We need the slow intermediate shaft of a servo's gear train, 400 a year. It runs in two needle cups for 12 mm journals, whose closed ends face each other 48.4 mm apart and take any end thrust. From the lower closed end, the needles' rooms span 0 to 8.3 and 40.1 to 48.4 mm. A 12 mm wide wheel, 38.25 mm over its teeth, sits on the shaft between 8.8 and 20.8 and brings in 48 N·m at peak. The shaft drives a gear of 33 teeth, module 1.25, 25° pressure angle and −0.6 shift, 28.75 mm away, with its teeth between 21.3 and 39.3. The bearings carry up to 4.6 kN.

At this centre distance the shaft needs 13 teeth, with +0.6 shift to balance the gear's. They are hobbed straight into the shaft and case-hardened. The same hard skin, ground, serves as the needles' track, so there are no inner rings. The steel is 16MnCr5.

The wheel is a separate piece, since its face lies right against the pinion's teeth and a hob would cut into it. It is pressed on a ground seat of 14.445 mm, just under the 14.6 mm tooth root, so the hob runs out over it. The press is estimated to hold 74 N·m against 48. Beyond the seat a 3 mm long hexagon keys the wheel as well, and the 12 mm journal passes through the wheel's bore.

The shaft is 48.2 mm long, which leaves 0.2 mm of end play between the closed cups.

CAD program (CadQuery, mm):

```python
"""Third pinion. Its journals are the needles' races, and its two ends the thrust faces.

Heights named _Z are measured from the servo's base. The piece is built up from its own lower end, z = 0,
which stands 0.1 mm above the lower closed end when the end play is shared equally.
"""

import math
import cadquery as cq

PRESSURE_ANGLE = 25  # of the teeth


class Gear:
    def __init__(self, module, teeth, shift, tip_d, backlash=0.03):
        self.module = module
        self.teeth = teeth
        self.shift = shift
        self.tip_d = tip_d  # leaves a land of 0.35 module or more
        self.backlash = backlash  # this gear's half of its mesh's; the teeth stay as hardened, and run free in a cold case

    @property
    def pitch_d(self):
        return self.module * self.teeth

    @property
    def base_d(self):
        return self.pitch_d * math.cos(math.radians(PRESSURE_ANGLE))

    @property
    def root_d(self):
        return self.module * (self.teeth - 2.5 + 2 * self.shift)

    def half_tooth(self, r):
        """Half the angle that a tooth spans at radius r, in degrees."""
        a = math.radians(PRESSURE_ANGLE)
        b = math.acos(min(1, self.base_d / 2 / r))
        thick = self.module * (math.pi / 2 + 2 * self.shift * math.tan(a)) - self.backlash
        return math.degrees(thick / self.pitch_d + math.tan(a) - a - math.tan(b) + b)


class Cup:
    """A drawn-cup needle bearing, which runs on the hardened shaft."""

    def __init__(self, bore, wide, end):
        self.bore = bore
        self.wide = wide
        self.end = end  # thickness of a closed end


class Joint:
    """A wheel on its pinion: pressed on a plain ground seat up to the teeth, and keyed by a hexagon beyond the seat."""

    def __init__(self, d, press, flats, hex_long):
        self.d = d
        self.press = press
        self.flats = flats
        self.hex_long = hex_long


THIRD_PINION = Gear(1.25, 13, 0.6, 19.8)
HEX_PLAY = 0.06
THIRD_JOINT = Joint(14.4, 0.045, 12.3, 3)
CEILING_Z = 121.1  # of the gear room
OUTPUT_WHEEL_Z, OUTPUT_WHEEL_W = 102.4, 18
THIRD_WHEEL_Z, THIRD_WHEEL_W = 89.9, 12
WELL_Z = 89.4
BK1210 = Cup(12, 10, 1.7)
CUP_SINK = 0.1
END_PLAY = 0.2
LOW_CUP_Z, HIGH_CUP_Z = WELL_Z - BK1210.wide, CEILING_Z + CUP_SINK
PINION_OVER = 0.2  # the third pinion's teeth pass the output wheel's
EDGE, ROOT_R, RELIEF_W, RELIEF_DEEP = 0.3, 0.6, 1, 0.2  # chamfers, hexagon's corner radii and grinding reliefs

THIRD_Z = LOW_CUP_Z + BK1210.end + END_PLAY / 2


def polar(r, degrees):
    return r * math.cos(math.radians(degrees)), r * math.sin(math.radians(degrees))


def tooth_gaps(gear, z0, z1):
    """What the hob takes away between two heights, round an involute gear with a tooth on +x."""
    root, base, tip, step = gear.root_d / 2, gear.base_d / 2, gear.tip_d / 2, 360 / gear.teeth
    last = math.sqrt(tip ** 2 - base ** 2)
    radii = [math.hypot(base, last * (k / 4) ** 0.8) for k in range(5)]
    root_half = gear.half_tooth(root)

    gaps = (
        cq.Workplane("XY", origin=(0, 0, z0 - ROOT_R))
        .circle(tip + 1)
        .moveTo(*polar(root, -root_half))
    )
    for k in range(gear.teeth):
        up, down = ([polar(r, k * step + way * gear.half_tooth(r)) for r in radii] for way in (-1, 1))
        gaps = (
            gaps.lineTo(*up[0])
            .threePointArc(up[1], up[2])
            .threePointArc(up[3], up[4])
            .threePointArc(polar(tip, k * step), down[4])
            .threePointArc(down[3], down[2])
            .threePointArc(down[1], down[0])
            .lineTo(*polar(root, k * step + root_half))
            .threePointArc(polar(root, (k + 0.5) * step), polar(root, (k + 1) * step - root_half))
        )
    return gaps.close().extrude(z1 - z0 + 2 * ROOT_R)


def flats(joint, z0):
    """What the mill takes away round a pinion's hexagon."""
    plane = cq.Workplane("XY", origin=(0, 0, z0))
    hexagon = (
        plane.polygon(6, (joint.flats - HEX_PLAY) / math.cos(math.radians(30)))
        .extrude(joint.hex_long)
        .edges("|Z")
        .fillet(ROOT_R)
    )
    return cq.Workplane("XY", origin=(0, 0, z0)).circle(joint.d).extrude(joint.hex_long).cut(hexagon)


gear = THIRD_PINION
joint = THIRD_JOINT

# heights of the shoulders above the piece's lower end
hexagon_z = THIRD_WHEEL_Z - THIRD_Z
seat_z = hexagon_z + joint.hex_long
teeth_z = hexagon_z + THIRD_WHEEL_W
teeth_top_z = OUTPUT_WHEEL_Z + OUTPUT_WHEEL_W + PINION_OVER - THIRD_Z
top_z = HIGH_CUP_Z + BK1210.wide - BK1210.end - END_PLAY / 2 - THIRD_Z

journal_r = BK1210.bore / 2
blank_r = (joint.d - 0.15) / 2  # for the hexagon
seat_r = (joint.d + joint.press) / 2
tip_r = gear.tip_d / 2

# (r, z) up the outside: free edges are chamfered, and a ground seat has a relief at its shoulder
outline = [
    (0, 0),
    (journal_r - EDGE, 0),
    (journal_r, EDGE),
    (journal_r, hexagon_z - RELIEF_W),
    (journal_r - RELIEF_DEEP, hexagon_z - RELIEF_W),
    (journal_r - RELIEF_DEEP, hexagon_z),
    (blank_r - EDGE, hexagon_z),
    (blank_r, hexagon_z + EDGE),
    (blank_r, seat_z),
    (seat_r, seat_z + 2 * EDGE),
    (seat_r, teeth_z - RELIEF_W),
    (seat_r - RELIEF_DEEP, teeth_z - RELIEF_W),
    (seat_r - RELIEF_DEEP, teeth_z),
    (tip_r - EDGE, teeth_z),
    (tip_r, teeth_z + EDGE),
    (tip_r, teeth_top_z - EDGE),
    (tip_r - EDGE, teeth_top_z),
    (journal_r - RELIEF_DEEP, teeth_top_z),
    (journal_r - RELIEF_DEEP, teeth_top_z + RELIEF_W),
    (journal_r, teeth_top_z + RELIEF_W),
    (journal_r, top_z - EDGE),
    (journal_r - EDGE, top_z),
    (0, top_z),
]

result = (
    cq.Workplane("XZ")
    .polyline(outline)
    .close()
    .revolve(360, (0, 0), (0, 1))
    .cut(tooth_gaps(gear, teeth_z, teeth_top_z))
    .cut(flats(joint, hexagon_z))
)
```
